The elbow housing joins a robot's upper arm to its forearm, which rolls about its own length. Datum: the elbow axis (along y), x along the forearm, z up.

- Elbow gear's output: face at y 13, pilot 62, twelve M4 on 50, a 5 mm pin on 41. Its fixed flange, 95 across, fills y 24 to 32.
- Upper arm: round face at y 32, the rest at y 50; 106 mm face seal.
- Stop pin in the arm: 13 mm sleeve at radius 67, reaching in to y 40. With the elbow at 0° it stands at 202° from x toward z. Travel −119.5° to +165.5°, positive as the forearm goes down.
- Roll gear: axis at y 0, z 90; seat at x 132, pilot 64, twelve M3 on 74.
- Roll motor: 40 square, 78 long, parallel to that axis and 40.6 mm off; its bracket takes two M4 at x 44 and 64, y 13, z 81.
- A cable loom passes through both gears and is plugged together inside. In the elbow gear a 20 mm sleeve guards it, held by two M3 on 27. Its earth terminal takes one M4, the unions of its two air hoses another.
- Peaks: 107 N m at the elbow, 34 N m in roll.
- 600 a year.

Two gears at right angles, a motor and the loom's plugs must share one stiff box that a hand can get into. I sand cast it in A356 with 5 mm walls round one core. The right side ends flat at y −40, with a large window under a screwed cover.

The elbow gear bolts to a web 7 mm thick. At the peak each of its twelve screws holds 107 / (0.025 × 12) = 360 N by friction. A cone leads from this web into the side wall and ends in a 3 mm radius, so the core has no thin fin there.

The front wall is 16 mm thick and takes the roll gear's pilot and M3 threads 9 mm deep. The twelve threads are turned by 15° about the roll axis. Unturned, one would lie at y −37, too near the flat right side: 40 − 37 − 1.5 = 1.5 mm of metal would be left, and only 0.9 mm under the relief for the cover's gate. Turned, the nearest two lie at y −35.7, which leaves 40 − 35.7 − 1.5 = 2.8 mm, clear of the relief. The gear's fixed flange is fitted at the same 15°, and I ask the designer of the tube that is bolted over it to turn its twelve holes by as much.

The stop needs no extra part. A curved track 16 mm wide is milled into the left flank, and the arm's sleeved pin runs in it and strikes its two ends. The floor lies 1.5 mm below the sleeve.

Bosses inside carry the motor's bracket, the loom's ties and earth terminal, and the hoses' unions.

The model, in build123d:

```python
"""Elbow housing."""

import math
from functools import cache
from typing import NamedTuple
from build123d import *

ELBOW_OFFSET = 90
LIMITS = {"A1": (-170, 170), "A2": (-190, 45), "A3": (-119, 165), "A4": (-190, 190), "A5": (-120, 120), "A6": (-358, 358)}
CAST_WALL = 5
STOCK = 2  # on cast faces that are machined
DRAFT = 2
LEAD_IN = 0.5
PITCH = {3: 0.5, 4: 0.7, 5: 0.8, 6: 1, 12: 1, 16: 1.5, 24: 1.5}
CLEAR = {3: 3.4, 4: 4.5, 5: 5.5, 10: 11}
CENTRE = ((0, 0),)
CUT = Mode.SUBTRACT


def point(side, level, spot=(0, 0)):
    """The point at a level along the axis that side names; spot holds the two other coordinates, in the order x, y, z."""
    a, b = spot
    return Vector({"X": (level, a, b), "Y": (a, level, b), "Z": (a, b, level)}[side[-1]])


def facing(side, level, spot=(0, 0)):
    """The plane through that point which looks toward side ("+X" to "-Z")."""
    return Plane(point(side, level, spot), x_dir=(0, 1, 0) if side[1] == "X" else (1, 0, 0), z_dir=point(side, int(side[0] + "1")))


def polar(radius, angle, centre=(0, 0)):
    return centre[0] + radius * math.cos(math.radians(angle)), centre[1] + radius * math.sin(math.radians(angle))


def bolt_circle(d, count, start=0, centre=(0, 0)):
    return tuple(polar(d / 2, start + 360 * k / count, centre) for k in range(count))


def turned(profile, plane=Plane.XY):
    """A closed profile of (radius, height), revolved about the plane's normal."""
    return plane * Solid.revolve(Face(Wire.make_polygon([(r, 0, z) for r, z in profile])), 360, Axis.Z)


def ring(bore, d, start, end, plane=Plane.XY):
    return turned([(bore / 2, start), (d / 2, start), (d / 2, end), (bore / 2, end)], plane)


def broken(profile):
    """A profile whose corners (radius, height, size) are chamfered by that size."""
    points = []
    for before, corner, after in zip(profile[-1:] + profile, profile, profile[1:] + profile[:1]):
        steps = [(other, corner[2] / math.dist(corner[:2], other[:2])) for other in (before, after)] if corner[2:] else [(corner, 0)]
        points += [(corner[0] + (other[0] - corner[0]) * t, corner[1] + (other[1] - corner[1]) * t) for other, t in steps]
    return points


def boss(side, level, spot, d, height, draft=DRAFT):
    """A drafted round boss whose top, d across, lies at the level and looks toward side."""
    return turned([(0, 0), (d / 2, 0), (d / 2 + height * math.tan(math.radians(draft)), -height), (0, -height)], facing(side, level, spot))


def beyond(side, level, size=1400):
    """All that lies past a level, toward side."""
    return facing(side, level) * Solid.make_box(size, size, size / 2, Plane((-size / 2, -size / 2, 0)))


class Holes(NamedTuple):
    """Like holes in a face that lies at a level and looks toward side.

    kind: "through" and "drill" (blind), "tap" (blind) and "tap through", "ream" (blind), "pocket" (flat floor) or "seat" (an H7 pocket with a lead-in).
    above: how far metal stands over the level, which the cut clears too.
    corner: the radius between a pocket's floor and its wall.
    """
    kind: str
    side: str
    level: float
    spots: tuple
    d: float
    depth: float
    above: float = 0
    corner: float = 0

    def places(self, lift=0):
        return [facing(self.side, self.level, spot).offset(lift).location for spot in self.spots]

    def pilot(self):
        """Diameter and full depth of the drill that goes first."""
        if self.kind.startswith("tap"):
            return self.d - PITCH[self.d], self.depth + 2 * PITCH[self.d]
        return (round(self.d - 0.2, 1), self.depth + 1) if self.kind == "ream" else (self.d, self.depth)

    def solids(self):
        r, (pilot, deep) = self.d / 2, self.pilot()
        wall = [(r + LEAD_IN, self.above + 0.5), (r + LEAD_IN, 0), (r, -LEAD_IN)] if self.kind == "seat" else [(r, self.above + 0.5)]
        floor = [(r, -self.depth), (0, -self.depth)]
        if self.kind in ("drill", "tap", "ream"):
            step = [(pilot / 2, -self.depth), (pilot / 2, -deep)] if pilot < self.d else []
            floor = [(r, -self.depth), *step, (0, -deep - pilot / 2 * math.tan(math.radians(20)))]
        hole = turned([(0, self.above + 0.5), *wall, *floor])
        if self.corner:
            hole = hole.fillet(self.corner, hole.edges().group_by(Axis.Z)[0])
        return [place * hole for place in self.places()]

    def threads(self, frame=Location()):
        return [{"male": False, "d": self.d, "pitch": PITCH[self.d], "from": (frame * a).position, "to": (frame * b).position}
                for a, b in zip(self.places(), self.places(-self.depth))]


def cuts(*patterns, frame=Location()):
    """The metal that holes and recesses take away."""
    return [frame * solid for pattern in patterns for solid in pattern.solids()]


def wheels(circles, side, level, inset=0):
    """The outline that runs anticlockwise round circles (a, b, radius), as a belt does; a negative radius is a hollow."""
    circles = [(a, b, r - inset) for a, b, r in circles]
    normals = [math.degrees(math.atan2(q[1] - p[1], q[0] - p[0]) - math.acos((p[2] - q[2]) / math.dist(p[:2], q[:2])))
               for p, q in zip(circles, circles[1:] + circles[:1])]
    edges = []
    for k, (a, b, r) in enumerate(circles):
        start, after = normals[k - 1], circles[(k + 1) % len(circles)]
        sweep_angle = (normals[k] - start) % 360 - 360 * (r < 0)
        arc = [point(side, level, polar(r, start + sweep_angle * t, (a, b))) for t in (0, 0.5, 1)]
        edges += [Edge.make_three_point_arc(*arc), Edge.make_line(arc[2], point(side, level, polar(after[2], normals[k], after[:2])))]
    return Wire(edges)


def prism(circles, side, start, end, draft=0):
    """The body over such an outline, from one level to another, narrowing by the draft."""
    if not draft:
        return Solid.extrude(Face(wheels(circles, side, start)), point(side, end - start))
    return Solid.make_loft([wheels(circles, side, start), wheels(circles, side, end, abs(end - start) * math.tan(math.radians(draft)))], ruled=True)


class Recess(NamedTuple):
    """A milled recess whose outline runs round circles, in a face that lies at a level and looks toward side."""
    side: str
    level: float
    circles: tuple
    depth: float

    def solids(self):
        out = int(self.side[0] + "1")
        return [prism(self.circles, self.side, self.level + out * 0.5, self.level - out * self.depth)]


NOTCH, NOTCH_DEPTH = 3, 5


def notch(side, level, radius, angle, centre=(0, 0)):
    """A mastering notch in a joint's rim. With the elbow at 90 degrees, a 3 mm gauge pin drops into it and its mate on the upper arm."""
    return Recess(side, level, tuple((*polar(r, angle, centre), NOTCH / 2) for r in (radius, radius + 10)), NOTCH_DEPTH)


def inside(rows, wall):
    """Rows (y, inset, ...) of an edge's profile, moved in by a wall."""
    moved = []
    for k, (y, inset, *rest) in enumerate(rows):
        a, b = rows[max(k - 1, 0)], rows[min(k + 1, len(rows) - 1)]
        run = math.dist(a[:2], b[:2])
        moved.append((y - wall * (b[1] - a[1]) / run, inset + wall * (b[0] - a[0]) / run, *rest))
    return moved


def both_sides(left, right):
    return [(-y, *rest) for y, *rest in right[:0:-1]] + list(left)


STOP_LEAD = 0.5
STOP_SLEEVE = (13, 10)
ARM_INNER = 50
ELBOW_SIDE = ((0, 0, 62), (170, -78, -120), (262, ELBOW_OFFSET, 48), (42, 42, 100))
ELBOW_EDGE = ((0, 0), (11, 0.4), (22, 1.8), (32, 4.8), (40, 10.5), (44.8, 19), (46.8, 28), (47.5, 37))
ELBOW_FRONT = 132
ELBOW_SEAM = -40


@cache
def elbow_skin(wall=0):
    return Solid.make_loft([wheels(ELBOW_SIDE, "Y", *row) for row in inside(both_sides(ELBOW_EDGE, ELBOW_EDGE), wall)])


class Reducer(NamedTuple):
    """A closed hollow strain-wave unit. Its flange seats on z = 0, the output looks up and the input end down."""
    od: float
    flange: float
    pcd: float
    screw: int
    body: float
    depth: float
    out_z: float
    in_z: float
    bore: float
    shaft: float
    out_d: float
    out_pcd: float
    out_count: int
    out_screw: int
    in_d: float
    in_pcd: float
    dowel: int
    dowel_pcd: float

    def output_taps(self):
        return Holes("pocket", "+Z", self.out_z, self.output_spots(), self.out_screw, self.out_screw + 5)

    def dowel_holes(self):
        return Holes("pocket", "+Z", self.out_z, bolt_circle(self.dowel_pcd, 1), self.dowel, DOWEL_LENGTH / 2)

    def input_taps(self):
        return Holes("pocket", "-Z", self.in_z, bolt_circle(self.in_pcd, 6), 3, 5.2)

    def output_spots(self):
        return bolt_circle(self.out_pcd, self.out_count, 180 / self.out_count)

    def flange_spots(self, centre=(0, 0), turn=0):
        return bolt_circle(self.pcd, 12, turn, centre)


DOWEL_LENGTH = 12
SIZE_20 = Reducer(95, 8, 84, 3, 74, 25.5, 19, -31.5, 21, 26, 62, 50, 12, 4, 34, 27.5, 5, 41)
SIZE_17 = Reducer(84, 7, 74, 3, 64, 28.5, 20, -35.5, 19, 24, 54, 40, 12, 3, 32, 25.5, 4, 43)
A3_SEAT = 32
ROLL_SPOT = (0, ELBOW_OFFSET)
A3_OUT = A3_SEAT - SIZE_20.out_z


class Sleeve(NamedTuple):
    """An acetal tube that keeps the harness off a spinning hollow shaft; its flange stands on z = 0."""
    d: float
    bore: float
    length: float
    pcd: float

    def profile(self):
        return broken([(self.bore / 2, -self.length, 0.7), (self.d / 2, -self.length, 0.4), (self.d / 2, 0), (self.pcd / 2 + 3.2, 0), (self.pcd / 2 + 3.2, SLEEVE_FLANGE), (self.bore / 2, SLEEVE_FLANGE, 2)])

    def holes(self):
        return Holes("through", "+Z", SLEEVE_FLANGE, bolt_circle(self.pcd, 2, 90), CLEAR[3], SLEEVE_FLANGE)


SLEEVE_FLANGE, WEB = 3, 7
A3_SLEEVE = Sleeve(20, 16, 68, 27)


def output_mount(unit, sleeve, side, level):
    """What a link has where a reducer's output bears at a level: pilot, relief for the shaft's end, sleeve bore, screw holes, the sleeve's threads, dowel hole."""
    out = int(side[0] + "1")
    return (Holes("seat", side, level + 2 * out, CENTRE, unit.out_d, 2),
            Holes("pocket", side, level, CENTRE, max(unit.shaft, sleeve.pcd) + 5, 2),
            Holes("pocket", side, level - 2 * out, CENTRE, sleeve.d + 0.1, WEB + 1),
            Holes("through", side, level, unit.output_spots(), CLEAR[unit.out_screw], WEB),
            Holes("tap through", side, level - 2 * out, sleeve.holes().spots, 3, WEB - 2),
            Holes("ream", side, level, unit.dowel_holes().spots, unit.dowel, WEB + 0.5))


def body_pocket(unit, well):
    """Room for a reducer's body, below the floor of the well that takes its flange and screw heads."""
    floor = well.level - int(well.side[0] + "1") * well.depth
    return Holes("pocket", well.side, floor, CENTRE, unit.body + 1.5, unit.out_z - unit.flange - unit.screw - 3)


SEAL_WIDTH, SEAL_DEPTH = 3, 2
A3_SEAL_D = 106


def seal_groove(d, plane):
    return ring(d - SEAL_WIDTH, d + SEAL_WIDTH, -SEAL_DEPTH, 1, plane)


def spot_faces(taps, d=14):
    """The cut that faces the cast bosses round tapped holes."""
    return Holes("pocket", taps.side, taps.level + STOCK * int(taps.side[0] + "1"), taps.spots, d, STOCK)


A3_NOTCH_R = 57
A3_STOP_R = 67
A3_STOP_ANGLE = 202
GATE_RELIEF = (10, 0.6)  # under a cover's trimmed gate
ELBOW_LEFT = A3_SEAT - 1
ELBOW_BULKHEAD = 116
ELBOW_HUB_FOOT, ELBOW_HUB_BLEND = 26, 3  # the hub is a cone that runs into the wall
ELBOW_WINDOW = ((0, 0, 33), (82, 50, 20), (84, 96, 18), (26, 58, 54))
ELBOW_FACE = Holes("pocket", "+Y", 48, CENTRE, 121, 48 - ELBOW_LEFT)
ELBOW_WELL = Holes("pocket", "+Y", ELBOW_LEFT, CENTRE, SIZE_20.od + 3, ELBOW_LEFT - A3_SEAT + SIZE_20.flange + SIZE_20.screw + 1)
ELBOW_MOUNT = output_mount(SIZE_20, A3_SLEEVE, "+Y", A3_OUT)
ELBOW_POCKET = body_pocket(SIZE_20, ELBOW_WELL)
ELBOW_NOTCH = notch("+Y", ELBOW_LEFT, A3_NOTCH_R, 180)
ELBOW_WEB = Holes("pocket", "-Y", A3_OUT - WEB - STOCK, CENTRE, 62, STOCK)
ELBOW_MOTOR_TAPS = Holes("tap", "-Y", 13, ((44, 81), (64, 81)), 4, 10)
ELBOW_BRACKET_TAP = Holes("tap", "-Y", 3, ((-20, 46),), 4, 8)
ELBOW_EARTH_TAP = Holes("tap", "-Y", 5, ((-7, 65),), 4, 9)
ROLL_BRACKET_TAP = Holes("tap", "-Y", 20, ((13, 102),), 4, 8)
UNION_TAP = Holes("tap", "-Y", 0, ((-13, 80),), 4, 9)
ELBOW_BOSSES = (ELBOW_MOTOR_TAPS, ELBOW_BRACKET_TAP, ELBOW_EARTH_TAP, ROLL_BRACKET_TAP, UNION_TAP)
ELBOW_COVER_TAPS = Holes("tap", "-Y", ELBOW_SEAM, ((0, -42), (-39, 40), (12, 117), (114, 118), (114, 54)), 3, 8.5)
ELBOW_SEAT = Holes("seat", "+X", ELBOW_FRONT, (ROLL_SPOT,), SIZE_17.body, ELBOW_FRONT - ELBOW_BULKHEAD + 1)
ELBOW_REDUCER_TAPS = Holes("tap", "+X", ELBOW_FRONT, SIZE_17.flange_spots(ROLL_SPOT, 15), 3, 9)  # turned by half a pitch, to keep clear of the flat right side and its gate relief
ELBOW_GATE_RELIEF = Holes("pocket", "-Y", ELBOW_SEAM, ((ELBOW_FRONT, ELBOW_OFFSET),), *GATE_RELIEF)
TRACK_WIDTH, TRACK_FLOOR = 16, ARM_INNER - STOP_SLEEVE[1] - 1.5
TRACK_SHORT = math.degrees((TRACK_WIDTH - STOP_SLEEVE[0]) / 2 / A3_STOP_R) - STOP_LEAD
TRACK = (A3_STOP_ANGLE + LIMITS["A3"][0] + TRACK_SHORT, A3_STOP_ANGLE + LIMITS["A3"][1] - TRACK_SHORT)


def stop_track():
    with BuildPart() as track:
        with BuildSketch(facing("-Y", TRACK_FLOOR)):
            SlotArc(Edge.make_circle(A3_STOP_R, start_angle=TRACK[0], end_angle=TRACK[1]), TRACK_WIDTH)
        extrude(amount=TRACK_FLOOR - ARM_INNER)
    return track.part


def elbow_room():
    """The core, with its prints through the window and the front."""
    with BuildPart() as room:
        add(elbow_skin(CAST_WALL))
        add([beyond("+X", ELBOW_BULKHEAD), beyond("-Y", ELBOW_SEAM + 7)], mode=CUT)
        add(turned([(0, ELBOW_WEB.level), (46, ELBOW_WEB.level), (66, ELBOW_HUB_FOOT), (81, 33), (81, 60), (0, 60)], facing("+Y", 0)), mode=CUT)
        fillet(room.edges(Select.NEW).filter_by_position(Axis.Y, ELBOW_WEB.level, ELBOW_HUB_FOOT), ELBOW_HUB_BLEND)
        add([boss("-Y", taps.level - STOCK, spot, 12, 49 - taps.level, 1) for taps in ELBOW_BOSSES for spot in taps.spots], mode=CUT)
        add(prism(ELBOW_WINDOW, "Y", ELBOW_SEAM + 9, -70))
        add(ring(0, SIZE_17.body - 2 * STOCK, ELBOW_BULKHEAD - 2, ELBOW_FRONT + 35, facing("+X", 0, ROLL_SPOT)))
    return room.part


with BuildPart() as housing:
    add(elbow_skin())
    add([beyond("+X", ELBOW_FRONT), beyond("-Y", ELBOW_SEAM)], mode=CUT)
    add(elbow_room(), mode=CUT)
    add(cuts(ELBOW_FACE, ELBOW_WELL, ELBOW_POCKET, *ELBOW_MOUNT, ELBOW_NOTCH), mode=CUT)
    add([seal_groove(A3_SEAL_D, facing("+Y", ELBOW_LEFT)), stop_track()], mode=CUT)
    add(cuts(ELBOW_WEB, *(spot_faces(taps, 16) for taps in ELBOW_BOSSES), *ELBOW_BOSSES, ELBOW_COVER_TAPS, ELBOW_GATE_RELIEF), mode=CUT)
    add(cuts(ELBOW_SEAT, ELBOW_REDUCER_TAPS), mode=CUT)

result = housing.part
```
